Design the moving half of the hard stop for a robot's base axis; 400 are needed a year. It hangs from the flat underside of an iron turret, in a reamed 18 mm hole 41 mm deep, 161 mm from the turning axis. The fixed half is a tongue with urethane pads, whose faces lie 15 mm either side of a plane through the axis. The pads reach from 4 to 29 mm below the turret's underside, and the iron base lies 42 mm below it. Behind the pads a fixed face stands 173 mm from the axis. The stop may not touch before the turret has swung 170° either way, and must then hold 2450 N m from the drive. It works indoors among chips and coolant.

At contact the force is 2450 N m / 0.159 m = 15.4 kN, and it bends the pin where it enters the turret. The head is 27 mm long, which keeps it 15 mm off the iron base. With its end chamfer it meets the pads from 4 to 26 mm down, so the force acts 15 mm from the root. In the 18 mm shank that gives about 410 MPa. I turn the pin from 42CrMo4 bar bought quenched and tempered.

The head is 22 mm in diameter. It touches at asin((15 + 11) / 161) = 9.3° from the middle, so at 170.7°. A 26 mm head would touch at 170.0° and leave nothing over.

The step from 22 to 18 mm seats on the turret's underside and sets the height. The shank is 40 mm long and 0.04 mm under the hole, for retaining compound. The end edges have 1 mm chamfers.

The part in CadQuery (millimetres):

```python
"""Stop pin, head down: z = 0 is the head's free end, and the turret's underside lies at z = 27."""

import cadquery as cq

STOP_PIN_SHANK = 18
STOP_PIN_SUNK = 40
SLIP = 0.04

result = (
    cq.Workplane("XY")
    .circle(22 / 2)
    .extrude(27)
    .edges("%CIRCLE")
    .chamfer(1)
    .faces(">Z")
    .workplane()
    .circle((STOP_PIN_SHANK - SLIP) / 2)  # set with retaining compound
    .extrude(STOP_PIN_SUNK)
    .faces(">Z")
    .edges()
    .chamfer(1)
)
```
